Please design the end piece for the joint shafts of a leg exoskeleton. At each end of a shaft, a 3 mm side plate sits on a 12 mm stub, against the shaft's shoulder. Your part holds the plate there.

The stub ends 0.1 mm below the plate's outer face. It has a central M5 thread, 10 mm deep. The clamping force is about 5 kN, on anodised aluminium. Nothing else stands close by, but trousers, sleeves and hands brush past all day, and the part is wiped down daily. It stays in sight. Each machine has eight shaft ends, so we need 200 a year.

The part must press on the plate and not on the shaft. The stub ends 0.1 mm low, so a flat underside is enough. A diameter of 23 mm leaves a ring 5.5 mm wide round the 12 mm stub. Its 302 mm² spread 5 kN to about 17 MPa, which won't mark the anodised plate.

It is 4 mm thick. The countersink for an M5 screw goes 2.85 mm deep and hides the head, with 1.15 mm of metal below. The upper half of the rim slopes in by 2 mm, so that cloth slides over it.

I turn it from 303 stainless bar. It cuts well, and stays bright under sweat and wiping without a coating. Outline, hole and countersink come in one chucking, and the back is faced after parting off.

The part in OpenSCAD (millimetres):

```openscad
// Shaft cap.

$fn = 96;

CLEAR = 5.5;  // M5
CAP_D = 23;
CAP_T = 4;
eps = 0.01;

// Countersunk hole for a screw of size m, down from the origin.
module countersunk(m, clear, depth) {
    head = 2.24 * m;
    sink = (head - clear) / 2;

    translate([0, 0, -depth - eps])
        cylinder(d = clear, h = depth + 2 * eps);
    translate([0, 0, -sink])
        cylinder(r1 = clear / 2, r2 = head / 2 + eps, h = sink + eps);
}

difference() {
    rotate_extrude()
        polygon([
            [0, 0],
            [CAP_D / 2, 0],
            [CAP_D / 2, 2],
            [CAP_D / 2 - 2, CAP_T],
            [0, CAP_T]
        ]);
    translate([0, 0, CAP_T])
        countersunk(5, CLEAR, CAP_T);
}
```
